Inside a cube-shaped robot head, one part must carry everything. Datum: x from the middle plane, y backward from mid-depth, h from the head's underside.

- Nod bearings: barrels 10.9 mm across at y 6, h 22.5, their wings seated at x ±18.1, two screws each. The neck between them is 28 wide; it comes in from below with leads standing out of its left side, and the head nods 10° down to 80° up.
- Main board: back at y −18.7. Side boards: inner faces at x ±18.1.
- Cell, 37 × 30 × 5, above the neck.
- Light strips: inner faces at x ±21.9, screws at y −11.2 and 14.8, h 19.
- Speaker on the rear wall, 18 wide and 13 high, its middle at x 0, h 43.2; its magnet reaches forward to y 20.2.
- Front shell screws: (±18.7, 6.2), (±22.4, 47.7). Rear shell screws: (±20.1, 10.6), (±13.6, 46.7), at y 22.7.
- Button at x −20.6, h 27.7: stop it at y 22.5 under 25 N.

Shell walls leave x ±25, y −23.5 to 24, h 2 to 53.5. A 50 N push on the head may land on one bearing. 30,000 a year.

Because the neck comes from below and swings through the back, the frame is a hood: a front wall, a roof and two cheeks, open below and behind. PC-ABS is tougher than plain ABS for the screws and bearing seats. It is moulded with slides for both cheeks and for the cell's cradle.

The cheeks start 28.8 mm apart, 0.4 mm clear of the neck on each side. Each holds a bearing barrel over about 3.2 mm, so 50 N on one makes 50 / (10.9 × 3.2) = 1.4 MPa. A 0.5 mm thicker web above the bore leads that push down from the roof. A 3.6 mm slot below the bore lets the frame come down astride the leads.

Bosses at x ±18.1 carry the side boards, and stand-offs the main board, with two pegs that locate it. The roof's cradle leaves the cell 0.5 mm of room at front and rear, and is open above, where a pouch swells. Two posts on the left cheek stop the button. The main inside corners have radii of 0.6 mm or more against cracking.

CAD program (CadQuery, mm):

```python
"""Frame. A hood over the neck that carries the tilt bearings, the boards, the cell and both shells."""

import math
import cadquery as cq

DRAFT, RIB_DRAFT = 1, 0.6  # degrees, on walls and on ribs, bosses and bores
SLOPE, RIB_SLOPE = math.tan(math.radians(DRAFT)), math.tan(math.radians(RIB_DRAFT))
ROOT_R = 0.6  # in the inside corners of frame and neck
FIT = 0.1
SMALL_PILOT = 1.3
SMALL_CLEAR = 1.9
SMALL_BOSS = 3.8
LARGE_PILOT = 1.6
LARGE_BOSS = 4.4
TILT_Y, TILT_Z = 6, 39  # the nod axis; TILT_Z and HEAD_Z are heights above the desk
BARREL_D = 10.9
PIVOT_SCREWS = ((-4.2, -8.5), (4.2, -8.5))
HUB_R = 6.6
LEAD_SLOT = 3.6  # in the frame's cheeks, which come down astride the servo leads
HEAD_Z, HEAD_W, HEAD_D, HEAD_H = 16.5, 54, 52, 55.5
WALL = 2
BEVEL_DEPTH, CORNER, CORNER_R = 5, 5.3, 3
SEAM_Y = -4.5
GROOVE_H = 19
SLOT_H = 35.2
BACK_Y = HEAD_D / 2
MID_H = HEAD_H / 2
TILT_H = TILT_Z - HEAD_Z
MAIN_Y = -19.7
MAIN_T = 1
SILL_H = 6.2
FRAME_SCREWS = [(s * x, h) for x, h in ((18.7, SILL_H), (22.4, 47.7)) for s in (1, -1)]  # through frame and main board into the front shell
MAIN_SCREWS, MAIN_PEGS = ([(s * x, SILL_H) for s in (1, -1)] for x in (9.6, 13.6))  # the pegs locate main board and front shell
MAIN_PEG_D, MAIN_PEG_L = 1.8, 2.5
FRAME_Y, FRAME_WALL, FRAME_LOW, FRAME_CHIN = -15.1, 1.2, 2.8, 5.5
LUG_T, LUG_CUP_D, LUG_POCKET_W, LUG_SEAT_Y = 2.2, 5.6, 3.6, -16.2  # the lugs for main board and front shell
CHEEK_IN, CHEEK_X, CHEEK_WEB, CHEEK_BOSS_X, CHEEK_END = 14.4, 16.1, 0.5, 18.1, 23.6
ROOF_H, ROOF_END = 43.3, 19
REAR_SCREWS = [(s * x, h) for x, h in ((20.1, 10.6), (13.6, 46.7)) for s in (1, -1)]
REAR_BOSS_Y = 17.2
REAR_CUP_Y = 22.7
THIN_BOARD = 0.8
SIDE_SCREWS, SIDE_POSTS = ((-8.6, 11.9), (2, 41.3)), ((20.6, 27.7), (12.4, 38))
BUTTON_H = 27.7
BUTTON_W = 2.4
BUTTON_FLANGE_T = 1
BUTTON_SEAT = 0.3
BUTTON_STOPS = 8.6
BUTTON_STOP_L = 3.8
BUTTON_TRAVEL = 0.8
SWITCH_H = 3.3
CELL_L = 37
CELL_W = 30
CELL_X = 0.5
CELL_Y = 1.6
CELL_ROOM = 0.5
CELL_END, CELL_SHOULDER, CRADLE_H = 4, 1.6, 48.9  # the taped end of the cell, and how much narrower it is a side
TAPE_W = 12
SPEAKER_W = 18
STACK_H = 3
LED_PITCH = 6.5
MIC_Y = 1.8
STRIP_SCREW_YS = (MIC_Y - 2 * LED_PITCH, MIC_Y + 2 * LED_PITCH)
SIDE_X = CHEEK_BOSS_X + THIN_BOARD  # the side boards' outer face
STRIP_X = SIDE_X + STACK_H
BUTTON_X = SIDE_X + SWITCH_H / 2
BUTTON_Y = BACK_Y - WALL + BUTTON_SEAT  # where the button's flange bears on the rear wall
BUTTON_STOP_Y = BUTTON_Y - BUTTON_FLANGE_T - BUTTON_TRAVEL  # the ends of the posts
LUG_Y = FRAME_Y + FRAME_WALL  # the back of the frame's front wall and lugs


def facing(y):
    """The plane across the head at y, drawn in x and height; it looks toward -y."""
    return cq.Workplane("XZ", origin=(0, y, 0))


def beside(x):
    """The plane along the head at x, drawn in y and height; it looks toward +x."""
    return cq.Workplane("YZ", origin=(x, 0, 0))


def drafted(y):
    """How far the head's sides have come in at y."""
    return abs(y - SEAM_Y) * SLOPE


def head_section(inset):
    """The head's outline, taken inset."""
    return (
        cq.Sketch()
        .rect(HEAD_W - 2 * inset, HEAD_H - 2 * inset)
        .vertices()
        .chamfer(CORNER - (2 - math.sqrt(2)) * inset)
        .reset()
        .vertices()
        .fillet(max(CORNER_R - inset, 0.6))
        .reset()
    )


def head_body(inset):
    """The room that lies inset within the front half of the bevelled cube, as far as the bevel."""
    past = 2
    start = SEAM_Y + past
    knee = -(BACK_Y - BEVEL_DEPTH - inset * math.tan(math.radians(22.5)))
    return (
        cq.Workplane("XZ", origin=(0, start, MID_H))
        .placeSketch(
            head_section(inset - past * SLOPE),
            head_section(inset + drafted(knee)).moved(cq.Location(cq.Vector(0, 0, start - knee))),
        )
        .loft(ruled=True)
    )


def frame_rear_holes():
    """Pilot holes for the rear shell's screws, and the pockets that core out the lower brackets."""
    return (
        facing(REAR_CUP_Y)
        .pushPoints(REAR_SCREWS)
        .circle(LARGE_PILOT / 2)
        .pushPoints([(math.copysign(CHEEK_X + 1, x), h) for x, h in REAR_SCREWS[:2]])
        .rect(1.8, LARGE_BOSS - 2.2)
        .extrude(REAR_CUP_Y - REAR_BOSS_Y - 0.9, taper=RIB_DRAFT)
    )


def frame_side_holes():
    """In the right cheek: the trunnion's bore with its lead-in, the slot under it, and the pilot holes for its screws and the board's."""
    depth = CHEEK_BOSS_X - CHEEK_IN
    bore = beside(CHEEK_BOSS_X).moveTo(TILT_Y, TILT_H).circle(BARREL_D / 2 + 0.04).extrude(-depth, taper=RIB_DRAFT)
    slot = beside(CHEEK_BOSS_X).moveTo(TILT_Y, TILT_H / 2).rect(LEAD_SLOT, TILT_H).extrude(-depth, taper=RIB_DRAFT)
    lead_in = cq.Solid.makeCone(
        BARREL_D / 2, BARREL_D / 2 + 0.3, 0.3, cq.Vector(CHEEK_BOSS_X - 0.3, TILT_Y, TILT_H), cq.Vector(1, 0, 0)
    )
    pilots = (
        beside(CHEEK_IN)
        .pushPoints([*SIDE_SCREWS, *[(TILT_Y + y, TILT_H + h) for y, h in PIVOT_SCREWS]])
        .circle(SMALL_PILOT / 2)
        .extrude(depth)
    )
    return bore.union(slot).union(lead_in).union(pilots)


def frame_pockets():
    """In the right lugs: pockets, open to the side, that sink the screws' heads away from the cell."""
    return (
        facing(LUG_SEAT_Y)
        .pushPoints([(x + HEAD_W / 2, h) for x, h in FRAME_SCREWS[::2]])
        .slot2D(HEAD_W + LUG_POCKET_W, LUG_POCKET_W)
        .extrude(LUG_SEAT_Y - LUG_Y)
    )


def magnet_notch():
    return cq.Workplane(origin=(0, ROOF_END, ROOF_H)).box(SPEAKER_W + 2, 10, 10, centered=(True, False, True))


def frame_cradle():
    """Flat walls before and behind the cell, with rounded roots, and two stops at its shoulders. It stands on a skin that sinks into the roof."""
    front, rear, side = CELL_Y - CELL_W / 2 - CELL_ROOM, CELL_Y + CELL_W / 2 + CELL_ROOM, CHEEK_X - 0.3
    stop, top, sunk = CELL_X - CELL_L / 2 + CELL_END - CELL_ROOM, ROOF_H + FRAME_WALL, 0.3
    gap = (TAPE_W + 1) / 2
    skin_l = ROOF_END - FRAME_Y - FIT / 2
    roof = cq.Plane(origin=(0, FRAME_Y, top), xDir=(1, 0, 0), normal=(0, -RIB_SLOPE, 1))

    def is_root(edge):
        c = edge.Center()
        on_roof = abs(c.z - top - (c.y - FRAME_Y) * RIB_SLOPE) < 0.01
        return on_roof and front - FIT < c.y < rear + FRAME_WALL + FIT

    walls = (
        cq.Workplane(origin=(0, 0, top - sunk))
        .moveTo(0, front - FRAME_WALL / 2)
        .rect(2 * CHEEK_X, FRAME_WALL)
        .pushPoints([(s * (side + gap) / 2, rear + FRAME_WALL / 2) for s in (1, -1)])
        .rect(side - gap, FRAME_WALL)
        .extrude(CRADLE_H - top + sunk, taper=RIB_DRAFT)
    )
    skin = cq.Workplane(roof).moveTo(0, skin_l / 2).rect(2 * CHEEK_X, skin_l).extrude(-sunk)
    stop_y = (rear - front - CELL_SHOULDER + sunk) / 2
    stops = (
        cq.Workplane(origin=(0, 0, top - sunk))
        .pushPoints([((stop - side) / 2, CELL_Y + s * stop_y) for s in (1, -1)])  # the stops run into the walls
        .rect(side + stop, CELL_SHOULDER + sunk)
        .extrude(CRADLE_H - top + sunk, taper=RIB_DRAFT)
    )
    return walls.union(skin).edges("|X").filter(is_root).fillet(ROOT_R).union(stops)


def button_stops():
    """Two posts on the left cheek that reach through the left side board; they take a hard push off the switch."""
    return (
        beside(-CHEEK_X)
        .pushPoints([(BUTTON_STOP_Y, BUTTON_H + s * BUTTON_STOPS / 2) for s in (1, -1)])
        .rect(2 * BUTTON_STOP_L, FRAME_WALL + 0.2)
        .extrude(CHEEK_X - BUTTON_X - BUTTON_W / 4, taper=RIB_DRAFT)
        .cut(facing(BUTTON_STOP_Y).rect(2 * HEAD_W, 2 * HEAD_H).extrude(-HEAD_D))
    )


top = ROOF_H + FRAME_WALL
(low_x, low_h), (high_x, high_h) = REAR_SCREWS[::2]
(x0, h0), (x1, h1) = FRAME_SCREWS[::2]
rise = (REAR_CUP_Y - FRAME_Y) * RIB_SLOPE

frame = (
    cq.Workplane("YZ")
    .polyline([
        (FRAME_Y, FRAME_LOW), (CHEEK_END - 3.6, FRAME_LOW + rise), (CHEEK_END, FRAME_LOW + 3.6), (CHEEK_END, SLOT_H),
        (REAR_CUP_Y, SLOT_H + 1.6), (REAR_CUP_Y, top + rise), (FRAME_Y, top),
    ])
    .close()
    .extrude(CHEEK_X)
)
room = (  # for the neck
    facing(LUG_Y)
    .sketch()
    .rect(2 * CHEEK_IN, 2 * ROOF_H)
    .vertices()
    .fillet(2 * ROOT_R)
    .finalize()
    .extrude(-HEAD_D, taper=-RIB_DRAFT)
    .faces("<Y")
    .edges()
    .fillet(ROOT_R)
)
chin = cq.Workplane(origin=(0, FRAME_Y, 0)).box(2 * CHEEK_IN, 3 * FRAME_WALL, 2 * FRAME_CHIN)
frame = frame.cut(room).cut(chin).cut(magnet_notch())

# lugs, cups and stand-offs for the main board
main_x = MAIN_SCREWS[0][0]
low_lug = (
    facing(LUG_Y)
    .moveTo((x0 + main_x) / 2, h0)
    .slot2D(x0 - main_x + LARGE_BOSS, LARGE_BOSS)
    .extrude(LUG_T, taper=RIB_DRAFT)
)
high_lug = (
    facing(LUG_Y)
    .polyline([
        (CHEEK_X - 0.15, top - 5), (CHEEK_X, top - 5), (x1 + 1.4, h1 - 1.4), (x1, CRADLE_H), (CHEEK_X - 0.15, CRADLE_H),
    ])
    .close()
    .extrude(LUG_T, taper=RIB_DRAFT)
)
frame = (
    frame.union(low_lug)
    .union(high_lug)
    .edges("|Z")
    .filter(lambda e: math.hypot(e.Center().x - CHEEK_X, e.Center().y - LUG_Y) < 0.01)
    .fillet(ROOT_R)
)
cups = (
    facing(LUG_Y)
    .pushPoints([(x0, h0), (x1, h1)])
    .circle(LUG_CUP_D / 2)
    .extrude(LUG_Y - LUG_SEAT_Y + FRAME_WALL, taper=DRAFT)
    .intersect(head_body(WALL + 0.2))
)
stand_offs = (
    facing(FRAME_Y)
    .pushPoints([(x0, h0), (x1, h1), MAIN_SCREWS[0]])
    .circle(LARGE_BOSS / 2 - 0.2)
    .extrude(FRAME_Y - MAIN_Y - MAIN_T, taper=DRAFT)
)
peg_x, peg_h = MAIN_PEGS[0]
peg = cq.Workplane(
    obj=cq.Solid.makeCone(
        MAIN_PEG_D / 2 + 0.05, MAIN_PEG_D / 2 - 0.03, FRAME_Y - MAIN_Y + MAIN_PEG_L,
        cq.Vector(peg_x, FRAME_Y, peg_h), cq.Vector(0, -1, 0),
    )
).faces("<Y").edges().chamfer(0.3)
main_holes = (
    facing(LUG_Y)
    .pushPoints([(x0, h0), (x1, h1)])
    .circle(SMALL_CLEAR / 2 - 0.05)
    .pushPoints(MAIN_SCREWS[:1])
    .circle(SMALL_PILOT / 2 - 0.05)
    .extrude(LUG_Y - MAIN_Y, taper=-DRAFT)
)
frame = frame.union(cups).union(stand_offs).union(peg).cut(main_holes).cut(frame_pockets())

# a web that brings a push on the head down to the trunnion
web_h = ROOF_H - TILT_H + 0.6
web = (
    beside(CHEEK_X)
    .moveTo(TILT_Y, TILT_H + web_h / 2)
    .rect(2 * HUB_R + 2, web_h)
    .extrude(CHEEK_WEB)
    .edges("|X")
    .fillet(1)
)

# the trunnion's seat; bosses for a side board, and posts behind its sockets
boss_l = CHEEK_BOSS_X - CHEEK_X
hub = beside(CHEEK_X).moveTo(TILT_Y, TILT_H).circle(HUB_R).extrude(boss_l)
pivot_bosses = (
    beside(CHEEK_X)
    .pushPoints([(TILT_Y + y, TILT_H + 0.75 * h) for y, h in PIVOT_SCREWS])
    .slot2D(0.5 * abs(PIVOT_SCREWS[0][1]) + SMALL_BOSS, SMALL_BOSS, 90)
    .extrude(boss_l)
)
side_bosses = (
    beside(CHEEK_X)
    .pushPoints(SIDE_SCREWS)
    .circle(SMALL_BOSS / 2)
    .pushPoints(SIDE_POSTS)
    .circle(FRAME_WALL * 3 / 4)
    .extrude(boss_l)
)
frame = frame.union(web).union(hub).union(pivot_bosses).union(side_bosses).cut(frame_side_holes())

# posts for a light strip; they locate the side board too
for y in STRIP_SCREW_YS:
    post = cq.Solid.makeCone(
        SMALL_BOSS / 2 - 0.05, SMALL_BOSS / 2 - 0.15, STRIP_X - CHEEK_X, cq.Vector(CHEEK_X, y, GROOVE_H), cq.Vector(1, 0, 0)
    )
    pilot = beside(CHEEK_X).moveTo(y, GROOVE_H).circle(SMALL_PILOT / 2).extrude(STRIP_X - CHEEK_X)
    frame = frame.union(post).cut(pilot)

# bracket and boss for the rear shell's screws
boss_r = LARGE_BOSS / 2
flare = math.radians(1)
root_x = CHEEK_X - 0.3
root_half = (boss_r + (low_x - root_x) * math.sin(flare)) / math.cos(flare)
touch_x, touch_h = low_x + boss_r * math.sin(flare), boss_r * math.cos(flare)
bracket = (
    facing(REAR_CUP_Y)
    .moveTo(root_x, low_h - root_half)
    .lineTo(touch_x, low_h - touch_h)
    .threePointArc((low_x + boss_r, low_h), (touch_x, low_h + touch_h))
    .lineTo(root_x, low_h + root_half)
    .close()
    .extrude(REAR_CUP_Y - REAR_BOSS_Y, taper=RIB_DRAFT)
)
boss = (
    facing(REAR_CUP_Y)
    .moveTo(high_x - boss_r, top - 0.3)
    .lineTo(high_x + boss_r, top - 0.3)
    .lineTo(high_x + boss_r, high_h)
    .threePointArc((high_x, high_h + boss_r), (high_x - boss_r, high_h))
    .close()
    .extrude(REAR_CUP_Y - REAR_BOSS_Y, taper=RIB_DRAFT)
)
frame = frame.union(bracket).union(boss)

frame = frame.union(frame.mirror("YZ"))
frame = frame.union(frame_cradle()).union(button_stops()).cut(frame_rear_holes())

result = frame
```
